The head of a small robot is tilted by a hobby servo that rides on the turning neck, an upright 8 mm tube with a 2 mm wall. Design what holds the servo there. With the tube's axis at servo mid-height as datum, the servo's case (40 mm high, 20 mm wide) is centred 19.5 mm behind the tube, and its flanges rest on a plane 5 mm to the side. They have four holes for M3 screws, on 48 mm upright by 10 mm. The tube has a 3.1 mm cross hole at the datum, running fore and aft. The servo stalls at 0.5 N m on a 16 mm horn, so its rod pushes up or down with up to 38 N at the ends of the tilt. It mustn't work loose as the neck swings. One is needed.

The servo needs support above and below its case, and a long grip on the tube. One C-shaped block gives both. I mill its outline from 10 mm flat bar of 6061-T6 in two set-ups and drill it across in a jig. The 10 mm thickness puts the flange face 5 mm from the tube's axis, as asked.

The block is 57 mm high. Its two jaws leave 41.6 mm for the 40 mm case and hold two tapped M3 holes each. The spine is bored 8.03 mm through its whole height, so the rod's 38 N can't rock it. This leaves only 1 mm of wall on either side of the tube, so I don't slit the block.

Instead, an M3 screw through the tube's cross hole sets height and direction, and is tapped into the wall on the servo's side. A set screw 8 mm above it takes up the play. Both get threadlocker, which must set before the servo goes in. What oozes out stays wet in air and can crack the plastic case, so I wipe it off first.

The model, in FreeCAD:

```python
"""Neck clamp. Carries the tilt servo on the stalk. A cross screw places it, and a set screw locks it."""

import math

import FreeCAD as App
import Part
from FreeCAD import Vector

M3 = 3
M3_CLEAR = 3.4
SLIP = 0.03  # a reamed socket or bush is so much over its tube or bar, which is bought to h9
LEAD_IN = 0.3
CORNER = 3.5  # milled inside corners
ARM_TUBE = 8
ARM_BLOCK = 10
SOCKET_W = 16
SERVO_L, SERVO_W = 40, 20
EAR_PITCH = (48, 10)
WINDOW_L, WINDOW_W = SERVO_L + 1.6, SERVO_W + 1.6
HOLDER_L = 57
SERVO_ASIDE = 19.5  # a servo that lies beside its tube
CLAMP_SET_SCREW = 8
X, Y, Z = Vector(1, 0, 0), Vector(0, 1, 0), Vector(0, 0, 1)


def outline(corners, x):
    """A polygon through rounded corners (y, z, radius), at height x."""
    points = [Vector(x, c[0], c[1]) for c in corners]
    arcs = []
    for i, point in enumerate(points):
        radius = corners[i][2]
        back = (points[i - 1] - point).normalize()
        ahead = (points[(i + 1) % len(points)] - point).normalize()
        angle = back.getAngle(ahead) / 2
        reach = radius / math.tan(angle)
        inward = (back + ahead).normalize()
        arcs.append((point + back * reach,
                     point + inward * (radius / math.sin(angle) - radius),
                     point + ahead * reach))
    edges = []
    for i, arc in enumerate(arcs):
        edges.append(Part.Arc(*arc).toShape())
        edges.append(Part.LineSegment(arc[2], arcs[(i + 1) % len(arcs)][0]).toShape())
    return Part.Face(Part.Wire(edges))


def bore(part, at, along, d, depth):
    """The part with a hole in it."""
    return part.cut(Part.makeCylinder(d / 2, depth, at, along))


def bore_across(part, middle, along, d, width, lead_in):
    """A hole right through, with a lead-in at both mouths."""
    part = bore(part, middle - along * (width / 2), along, d, width)
    for way in (along, along * -1):
        mouth = middle - way * (width / 2)
        part = part.cut(Part.makeCone(d / 2 + lead_in, d / 2, lead_in, mouth, way))
    return part


def cross_screw(part, middle, across, far_d, far=SOCKET_W / 2):
    part = bore(part, middle, across * -1, M3_CLEAR, SOCKET_W / 2)
    return bore(part, middle, across, far_d, far)


def ear_holes(part, middle, length_way, through, thickness):
    """Four M3 holes for a servo's flanges."""
    for i in (-1, 1):
        for j in (-1, 1):
            at = middle + length_way * (i * EAR_PITCH[0] / 2) + length_way.cross(through) * (j * EAR_PITCH[1] / 2)
            part = bore(part, at - through * (thickness / 2), through, M3, thickness)
    return part


def side_jaws(middle):
    """Corners of the two jaws that hold the servo behind the tube, which is toward -Y here, from the upper one down."""
    tip, spine = -SERVO_ASIDE - SERVO_W / 2 + 1, -SERVO_ASIDE + WINDOW_W / 2
    return [(tip, middle + HOLDER_L / 2, 2), (tip, middle + WINDOW_L / 2, 1), (spine, middle + WINDOW_L / 2, CORNER),
            (spine, middle - WINDOW_L / 2, CORNER), (tip, middle - WINDOW_L / 2, 1), (tip, middle - HOLDER_L / 2, 2)]


half = SOCKET_W / 2
profile = outline([(half, -HOLDER_L / 2, 1), (half, HOLDER_L / 2, 1), *side_jaws(0)], -ARM_BLOCK / 2)
part = profile.extrude(X * ARM_BLOCK)
part = ear_holes(part, Vector(0, -SERVO_ASIDE, 0), Z, X, ARM_BLOCK)
part = bore_across(part, Vector(0, 0, 0), Z, ARM_TUBE + SLIP, HOLDER_L, LEAD_IN)
part = cross_screw(part, Vector(0, 0, 0), Y * -1, M3, SERVO_ASIDE - WINDOW_W / 2)
part = bore(part, Vector(0, 0, CLAMP_SET_SCREW), Y, M3, half)

result = part
Part.show(result)
```
